On each side of a delivery robot an arm rocks on a pivot, with a hub motor behind it and a castor ahead; one design should serve both sides, 600 a year. From the motor's axle (16 mm, flats 14 apart and 26 long, clamped from below by a cap with M5 at 7 across and 13 along), the 12 mm pivot pin lies 55 mm ahead and 22.5 below, the castor's mount seats 135 ahead and 22.3 up with M5 at 20 fore and aft, a shock absorber's M6 screw sits 65 behind and 20.7 up, and a 16 mm buffer touches from below 40 behind and 10.8 up. The pivot's fork leaves 26.4 mm of width and 45 above the axle, but only 37 under a bolt's head 31 ahead of it; the arm swings 4.5 degrees nose up and 6 down. The tyre pushes up with 330 N, 52 to the side, the castor with 220 N, 22 off its axis, and the motor twists with 15 N m.

Axle seat, pivot bore and three other seats must keep their places to one another, so the arm is milled in one piece from 6061-T6. It is 26 mm wide, which fills the flats' length and leaves 0.4 mm in the fork.

A groove 16.1 mm wide and 7 deep bears on the axle's upper flat, with 23 mm of metal above it. Ahead of it a leg reaches down to the pivot's H7 bore, and a set screw from below holds the pin. The tail's underside steps up to meet the buffer. The M6 thread goes right through, so the same piece serves left and right.

The nose is thinnest, at 14 mm. With the castor swung forward, 220 N acts about 55 mm ahead of the step: 12,100 N mm on 26 × 14 mm gives some 14 MPa. The tyre's offset twists the bar with 330 × 52 = 17 N m, about 4 MPa in its 26 × 30 section. The outline's inner corners have a radius of 10 mm, for a stout cutter.

The part in FreeCAD (millimetres):

```python
"""Wheel carrier."""

import math

import FreeCAD as App
import Part
from FreeCAD import Vector

THICK = 4.76
LEAD_IN = 0.5
CASTOR_H = 100
CASTOR_PLATE = 60
WHEEL_D = 165
AXLE_Y, AXLE_Z = 55, WHEEL_D / 2  # close behind the pivot, so that the tyres carry 40% of the loaded robot
AXLE_D = 16
AXLE_FLATS = 14
PIVOT_Y = 110
PIVOT_Z = 60
FRONT_CASTOR_Y = 190
PIVOT_ARM, CASTOR_ARM, PIVOT_DROP = PIVOT_Y - AXLE_Y, FRONT_CASTOR_Y - AXLE_Y, AXLE_Z - PIVOT_Z
CARRIER_W, CARRIER_H, CARRIER_R, CARRIER_STEP_R = 26, 30, 3, 10
CARRIER_LEG, CARRIER_NOSE, CARRIER_TAIL = 26, 14, 10  # its leg's width, its nose's thickness, and its length behind the shock absorber
CARRIER_STEP, CARRIER_RAMP = 6, 15  # length of the slope up to the tail's seat, and as much room behind the castor's mount; length of the slope up to the nose's top
CARRIER_SEAT = CASTOR_H + THICK - AXLE_Z
MOUNT_PITCH, MOUNT_SCREW = 40, 5  # hold the castor's mount
CAP_L = 38
CAP_PITCH_X = 14
CAP_PITCH_Y = 26
CAP_SCREW = 5
CAP_THREAD = 14
GROOVE_W = AXLE_D + 0.1
PIN_D = 12
PIN_SCREW = 5
SHOCK_Y = -10
SHOCK_L = 72
EYE_SCREW = 6
LUG_H = 19.05
BUFFER_H = 20
BUFFER_SQUEEZE = 1.5
FLOOR_Z = 70
POST_L = 110
FLOOR_TOP = FLOOR_Z + THICK
MID_Z = FLOOR_TOP + POST_L
SIDES = (-1, 1)


def grid(x, y, middle_y=0):
    """Four places, x and y to each side of the middle."""
    return [(i * x, middle_y + j * y) for j in SIDES for i in SIDES]


def rounded_outline(corners):
    """A face through corners (u, v) or (u, v, radius)."""
    points = [Vector(0, c[0], c[1]) for c in corners]
    ends, arcs = [], []
    for i, corner in enumerate(corners):
        point, radius = points[i], corner[2] if len(corner) > 2 else 0
        if not radius:
            ends.append((point, point))
            arcs.append(None)
            continue
        before = (points[i - 1] - point).normalize()
        after = (points[(i + 1) % len(points)] - point).normalize()
        half = before.getAngle(after) / 2
        inward = (before + after).normalize()
        start = point + before * (radius / math.tan(half))
        end = point + after * (radius / math.tan(half))
        middle = point + inward * (radius / math.sin(half) - radius)
        ends.append((start, end))
        arcs.append(Part.Arc(start, middle, end).toShape())
    edges = []
    for i, arc in enumerate(arcs):
        edges.append(Part.LineSegment(ends[i - 1][1], ends[i][0]).toShape())
        if arc:
            edges.append(arc)
    return Part.Face(Part.Wire(edges))


MOUNT_HOLES = [(0, side * MOUNT_PITCH / 2) for side in SIDES]
SHOCK_TOP = MID_Z - LUG_H / 2
SHOCK_FOOT = SHOCK_TOP - SHOCK_L
CAP_THREADS = grid(CAP_PITCH_X / 2, CAP_PITCH_Y / 2)
MOUNT_THREADS = [(x, CASTOR_ARM + y) for x, y in MOUNT_HOLES]
CARRIER_EYE = SHOCK_Y - AXLE_Y, SHOCK_FOOT - AXLE_Z
TAIL_SEAT, LEG_FOOT, CARRIER_TOP = FLOOR_TOP + BUFFER_H - BUFFER_SQUEEZE - AXLE_Z, -PIVOT_DROP - CARRIER_LEG / 2, CARRIER_SEAT + CARRIER_NOSE


def carrier_outline():
    """Seen from the side, from the axle: the tail over the buffer, the cap's seat, the leg down to the pivot, and the nose over the castor."""
    tail, cap, nose = CARRIER_EYE[0] - CARRIER_TAIL, -CAP_L / 2, CASTOR_ARM + CASTOR_PLATE / 2
    back, front, neck = PIVOT_ARM - CARRIER_LEG / 2, PIVOT_ARM + CARRIER_LEG / 2, nose - CASTOR_PLATE - CARRIER_STEP
    r, step_r = CARRIER_R, CARRIER_STEP_R
    return rounded_outline([(tail, TAIL_SEAT, r), (cap - CARRIER_STEP, TAIL_SEAT, step_r), (cap, 0, r), (back, 0, step_r), (back, LEG_FOOT, step_r), (front, LEG_FOOT, step_r), (front, 0, step_r),
                            (neck, CARRIER_SEAT, step_r), (nose, CARRIER_SEAT, r), (nose, CARRIER_TOP, r), (neck, CARRIER_TOP, step_r), (neck - CARRIER_RAMP, CARRIER_H, step_r), (tail, CARRIER_H, r)])


X = Vector(1, 0, 0)
carrier = carrier_outline().translated(Vector(-CARRIER_W / 2, 0, 0)).extrude(X * CARRIER_W)
carrier = carrier.cut(Part.makeCylinder(PIN_D / 2, CARRIER_W, Vector(-CARRIER_W / 2, PIVOT_ARM, -PIVOT_DROP), X))  # H7
carrier = carrier.makeChamfer(LEAD_IN, [e for e in carrier.Edges if len(e.Vertexes) == 1])

cuts = [Part.makeBox(CARRIER_W, GROOVE_W, AXLE_FLATS, Vector(-CARRIER_W / 2, -GROOVE_W / 2, -AXLE_FLATS / 2))]  # bears on the axle's upper flat
for places, d, start, depth in ((CAP_THREADS, CAP_SCREW, 0, CAP_THREAD), ([(0, PIVOT_ARM)], PIN_SCREW, LEG_FOOT, CARRIER_LEG / 2), (MOUNT_THREADS, MOUNT_SCREW, CARRIER_SEAT, CARRIER_NOSE)):
    for x, y in places:
        cuts.append(Part.makeCylinder(d / 2, depth, Vector(x, y, start)))  # tapped
cuts.append(Part.makeCylinder(EYE_SCREW / 2, CARRIER_W, Vector(-CARRIER_W / 2, *CARRIER_EYE), X))  # M6, right through, so that it serves on either side
for tool in cuts:
    carrier = carrier.cut(tool)

result = carrier
Part.show(result)
```
